- First reduction wheel behind a servo's fast motor.
- Measure from the bottom thrust face of the pinion that carries it, z up.
- That pinion: 15 teeth, module 0.4, 20°, shift +0.5, turned down to 6.5 across from z 0 to its shoulder at z 2.0. Its lowest 0.2 must stay free.
- Motor pinion: 10 teeth, module 0.3, 20°, shift +0.5, 12.6 away, z −1.1 to 2.4. Ratio 10:74, backlash 0.06.
- Room: a round recess of radius 11.5 with its floor at z −0.2. Other gears sweep across above z 2.3.
- Load at stall, with a stiff gear train: up to 40 N at the teeth, 0.44 N m at the hub. Speed 4,140 rpm, greased.
- 1,500 wheels a year; cost matters.

The load is small: 40 / (1.8 x 0.3) = 74 MPa nominal, perhaps 300 MPa with tooth form and load factors. 42CrMo4, bought already toughened, carries that. Hardening after cutting would add cost and could warp a disc this thin, so there is none. The wheel is turned, broached and hobbed.

Between the pinion's free 0.2 and its shoulder there is exactly 1.8, and I use it all as a flat disc. It clears the floor by 0.4 and the gears above by 0.3. The 74 teeth have a shift of −0.5 to match the motor pinion. That makes the wheel 22.5 across, with 0.25 to the recess wall.

The bore copies the pinion's 15 teeth, with 0.02 play on the tips and 0.025 on the flanks. The teeth take the torque and retaining compound removes the rattle. A countersink on the shoulder side leads the pinion in. Both ends of the outer teeth have 0.2 chamfers, so the wheel drops into mesh.

CAD program (CadQuery, mm):

```python
"""First wheel. Its underside is at z = 0 here, which is z 0.2 in the brief."""

from math import acos, cos, pi, radians, sin, tan
import cadquery as cq

LEAD_IN = 0.3
MESH_1 = (0.3, 10, 74, 0.06)
MESH_2 = (0.4, 15, 55, 0.04)
PRESSURE_ANGLE = 20
SHIFT = 0.5


def wheel_d(mesh):
    return mesh[0] * (mesh[2] + 2 - 2 * SHIFT)


BOND_PLAY, FLANK_PLAY = 0.02, 0.025
PROUD, TOOTH_CHAMFER = 0.2, 0.2  # a pinion stands proud of its wheel as the thrust face
FIRST_WHEEL_T = 1.8
FIRST_SEAT_D = 6.5


def polar(r, angle):
    return r * cos(angle), r * sin(angle)


def involute(module, teeth, shift, r, backlash=0):
    """The angle from a tooth's middle to its flank, at a radius."""
    alpha, pitch_d = radians(PRESSURE_ANGLE), module * teeth
    roll = acos(min(1, pitch_d * cos(alpha) / (2 * r)))
    return (module * (pi / 2 + 2 * shift * tan(alpha)) - backlash) / pitch_d + tan(alpha) - alpha - tan(roll) + roll


def toothed(module, teeth, shift, tip_d, backlash=0, play=0):
    """An involute outline with round roots and a tooth on +x; play is added to its flanks and roots."""
    step, tip_r, root_r = 2 * pi / teeth, tip_d / 2, module * (teeth / 2 - 1.25 + shift) + play
    start_r = max(module * teeth / 2 * cos(radians(PRESSURE_ANGLE)), root_r + 0.3 * module)
    flank = [(r, involute(module, teeth, shift, r, backlash) + play / r) for r in (start_r, (start_r + tip_r) / 2, tip_r)]
    outline = cq.Workplane("XY").moveTo(*polar(start_r, -flank[0][1]))
    for middle in (k * step for k in range(teeth)):
        rise, fall = ([polar(r, middle + way * a) for r, a in flank] for way in (-1, 1))
        outline = (
            outline.threePointArc(rise[1], rise[2])
            .threePointArc(polar(tip_r, middle), fall[2])
            .threePointArc(fall[1], fall[0])
            .threePointArc(polar(root_r, middle + step / 2), polar(start_r, middle + step - flank[0][1]))
        )
    return outline.close()


def seat_teeth(mesh, seat_d):
    """A wheel's toothed bore, which slides on its pinion's seat."""
    return toothed(mesh[0], mesh[1], SHIFT, seat_d + BOND_PLAY, play=FLANK_PLAY)


def seat_mouth_d(mesh):
    """The countersink that leads a pinion into its wheel."""
    return mesh[0] * (mesh[1] - 2.5 + 2 * SHIFT) + 2 * LEAD_IN


def turned(profile):
    """A solid of revolution about z from (radius, z) corners."""
    return cq.Workplane("XZ").polyline(profile).close().revolve(360, (0, 0), (0, 1))


def toothed_disc(mesh, thickness):
    """A wheel's teeth, chamfered at both ends so that they slide into mesh."""
    r, c = wheel_d(mesh) / 2, TOOTH_CHAMFER
    blank = turned([(0, 0), (r - c, 0), (r, c), (r, thickness - c), (r - c, thickness), (0, thickness)])
    teeth = toothed(mesh[0], mesh[2], -SHIFT, wheel_d(mesh) + PROUD / 2, mesh[3])
    return blank.intersect(teeth.extrude(thickness))


mesh = MESH_1
thickness = FIRST_WHEEL_T
seat_mesh = MESH_2
seat_d = FIRST_SEAT_D

disc, mouth_r = toothed_disc(mesh, thickness), seat_mouth_d(seat_mesh) / 2
result = (
    disc
    .cut(seat_teeth(seat_mesh, seat_d).extrude(thickness))
    .cut(turned([(0, thickness - mouth_r), (mouth_r, thickness), (0, thickness)]))
)
```
